Two lithium cells keep a robot arm's turn counters alive. They lie side by side on the inside of a removable panel and have to be held there, through handling and vibration.

- Each cell is 14.5 mm in diameter and 50 mm long, in a thin shrink sleeve. Together they are 29 mm wide.
- They lie on a rubber pad 2 mm thick, glued to the panel, which should be squeezed to 1.6 mm.
- Two M3 studs stand on the panel, 48 mm apart, on a line across the cells through their middle. Lock nuts go on them.
- The cells must not slide out lengthwise. Their leads leave from the middle of one end.
- A worn sleeve must not lead to a short circuit.
- The cells are changed every few years with a hand tool. 300 a year.

One strap can hold the cells in all directions if it has the form of a hat with two fingers. It is cut from 1 mm DC01 and bent six times.

The feet rest on the panel, so the strap's height sets the squeeze and the nut's torque doesn't. Its inner top is 14.5 + 1.6 = 16.1 mm up. The legs stand 29 mm apart and hold both cells together. The strap is 16 mm wide, and its feet have 3.4 mm holes 48 mm apart.

From the top a finger bends down over each end of the cells. The fingers are 51 mm apart, 1 mm more than the cells' length. They are 7 mm wide and reach 10 mm down between the two cells, so the leads at the cells' middles stay free.

The strap is tumbled, so that no edge cuts a sleeve, and powder coated, so that it can't bridge a cell.

CAD program (CadQuery, mm):

```python
"""Battery strap. A hat that presses both cells into their rubber pad, with a finger over each end."""

import math
import cadquery as cq

CLEARANCE = {3: 3.4, 4: 4.5, 5: 5.5, 6: 6.6, 8: 9, 10: 11, 12: 13.5}
CELL = (14.5, 50)
STRAP = (16, 1)
STRAP_SCREWS = 48
CELL_PAD, STRAP_FINGERS = 2, (7, 51, 10)
CELLS_TOP = CELL[0] + 0.8 * CELL_PAD

(wide, t), d, top, end = STRAP, CELL[0], CELLS_TOP, STRAP_SCREWS / 2 + 5
finger, span, drop = STRAP_FINGERS

half = [(d, top), (d, 0), (end, 0), (end, t), (d + t, t), (d + t, top + t)]
section = half + [(-y, z) for y, z in reversed(half)]
strap = cq.Workplane("YZ").polyline(section).close().extrude(wide / 2, both=True)
for radius, bends in ((t, [(d, top), (d + t, t)]), (2 * t, [(d, 0), (d + t, top + t)])):
    strap = (
        strap.edges("|X")
        .filter(lambda e: any(math.dist((abs(e.Center().y), e.Center().z), bend) < 0.01 for bend in bends))
        .fillet(radius)
    )

fingers = (
    cq.Workplane("XY", origin=(0, 0, top - drop))
    .box(span + 2 * t, finger, drop + t, centered=(True, True, False))
    .edges("|Y and >Z")
    .fillet(2 * t)
)
gap = (
    cq.Workplane("XY", origin=(0, 0, top - drop))
    .box(span, 2 * finger, drop, centered=(True, True, False))
    .edges("|Y and >Z")
    .fillet(t)
)
screws = (
    cq.Workplane("XY")
    .pushPoints([(0, side * STRAP_SCREWS / 2) for side in (-1, 1)])
    .circle(CLEARANCE[3] / 2)
    .extrude(t)
)

result = strap.union(fingers.cut(gap)).cut(screws)
```
